A carbonator tank stands upright on a cold aluminium plate in an ice-cooled dispenser. Design its lower half.

- The upper half is a 304 stainless cup, 102 mm outside with a 2.5 mm wall. Its rim faces yours 127 mm above the plate, and the joint must be permanent and gas-tight.
- The well round the tank is 108 mm across at its foot.
- A 10 mm dip tube, 25.7 mm off the axis, ends 14 mm above the plate. Soda must flow freely into it.
- Pressure is 5.2 bar in use and 8.6 bar at most.
- It holds carbonated water near 0 °C for years, in contact with food.
- The tank must stand by itself.
- 3,000 a year.

Soda is acidic and the other half is 304, so this half is 304 too, 2.5 mm thick to match it at the weld. At 8.6 bar the hoop stress is only 0.86 × 97 / 5 = 17 MPa.

The end matters more. A 34 mm outside corner radius leaves a flat inside of 17 mm radius; taken as a clamped disc it sees 0.75 × 0.86 × 17² / 2.5² = 30 MPa. With a 12 mm corner the flat would grow to 39 mm radius and 157 MPa. The remaining 34 mm flat is enough to stand on, and the curved floor stays about 8 mm below the dip tube.

The cup is deep drawn, so it has no seam but the one at its rim. At 126.9 mm deep and 102 mm wide it needs several draws with anneals between, and the large radius helps the metal flow. The rims leave a 0.2 mm root gap for the weld.

The model, in FreeCAD:

```python
"""Tank bottom."""

import FreeCAD as App
import Part
from FreeCAD import Vector

TANK_D = 102
TANK_H = 254
TANK_T = 2.5
ROOT_GAP = 0.2


def cup(corner, inset=0):
    """Half the tank as a solid, standing on its closed end."""
    body = Part.makeCylinder(
        TANK_D / 2 - inset,
        (TANK_H - ROOT_GAP) / 2 - inset,
        Vector(0, 0, inset),
    )
    bottom = [e for e in body.Edges if e.BoundBox.ZMax < inset + 0.1]
    return body.makeFillet(corner - inset, bottom)


TANK_CORNERS = 34, 12
shape = cup(TANK_CORNERS[0])
hollow = cup(TANK_CORNERS[0], TANK_T)

result = shape.cut(hollow)
Part.show(result)
```
